Joins a piston rod to the cross pin that works two gripper jaws. Datum: the cross pin's axis, with the rod below.

- Cross pin: 5 mm, hardened, a sliding fit.
- Rod: its shoulder, 7.4 mm across, bears 14.5 mm below the pin. An M5 stud rises 8 mm from there; its first 3.5 mm has no thread.
- Jaw tails on both sides leave a gap of 8.4 mm along the pin.
- The jaws' hubs allow 7 mm above the pin.
- The rod pushes with 424 N and pulls with 394 N. As the opening stroke ends, an off-centre push also bends the driver, in the plane of pin and rod, by an estimated 12.6 N m at the pin.
- The rod is tightened to 4 N m, and the driver must be held by a spanner meanwhile.
- 1,000 a year; open to oil and dirt.

The jaws' gap sets the thickness: 8 mm leaves 0.2 mm on each side. The width is free, and 10 mm leaves 2.5 mm of steel beside the pin's hole. The 394 N pull then gives only 394/(2 × 2.5 × 8) = 10 MPa there, and the bending 12,600/(2 × 2.5 × 8²/6) = 236 MPa. The parallel sides serve as spanner flats.

The M5 thread is 9.3 mm deep, more than the 8 mm stud, so the rod's shoulder seats before the stud bottoms. The tapping hole ends flat at 10.6 mm, which leaves 1.4 mm below the cross hole; a drill's point would eat into that.

The top is rounded and ends 5 mm above the pin, 2 mm short of the hubs' limit.

It is milled from 42CrMo4 bar that is already toughened. With no heat treatment afterwards, the reamed cross hole keeps its size.

The model, in OpenSCAD:

```openscad
// Driver.

$fn = 96;

eps = 0.01;

LEAD = 0.3;  // lead-in at both ends of the cross hole
STUD_D = 5;
CAM_PIN_D = 5;
PIN_PLAY = 0.03;  // the pin is bought, so the play lies in the bore
DRIVER_W = 10;
DRIVER_T = 8;
DRIVER_L = 14.5;  // from its foot to the cam pin
DRIVER_THREAD = 9.3;  // the tap hole ends flat, under the cross hole
TAP_DRILL = 4.2;
TAP_ROOM = 1.3;  // a blind hole runs on so far under its thread

module driver_outline() {
    radius = DRIVER_W / 2 - 0.5;
    hull() {
        translate([-DRIVER_W / 2, -DRIVER_L])
            square([DRIVER_W, DRIVER_L]);
        for (side = [-1, 1])
            translate([side * (DRIVER_W / 2 - radius), DRIVER_W / 2 - radius])
                circle(radius);
    }
}

// The bore for the cam pin, with its lead-in at both ends.
module cross_hole() {
    r = (CAM_PIN_D + PIN_PLAY) / 2;
    end = DRIVER_T / 2;
    rotate_extrude()
        polygon([
            [0, -end - eps],
            [r + LEAD + eps, -end - eps],
            [r, -end + LEAD],
            [r, end - LEAD],
            [r + LEAD + eps, end + eps],
            [0, end + eps]
        ]);
}

module tap_hole() {
    translate([0, 0, -eps]) {
        cylinder(d = STUD_D, h = DRIVER_THREAD + eps);
        cylinder(d = TAP_DRILL, h = DRIVER_THREAD + TAP_ROOM + eps);
    }
}

module driver() {
    difference() {
        rotate([90, 0, 0])
            linear_extrude(DRIVER_T, center = true)
                driver_outline();
        rotate([90, 0, 0])
            cross_hole();
        translate([0, 0, -DRIVER_L])
            tap_hole();
    }
}

driver();
```
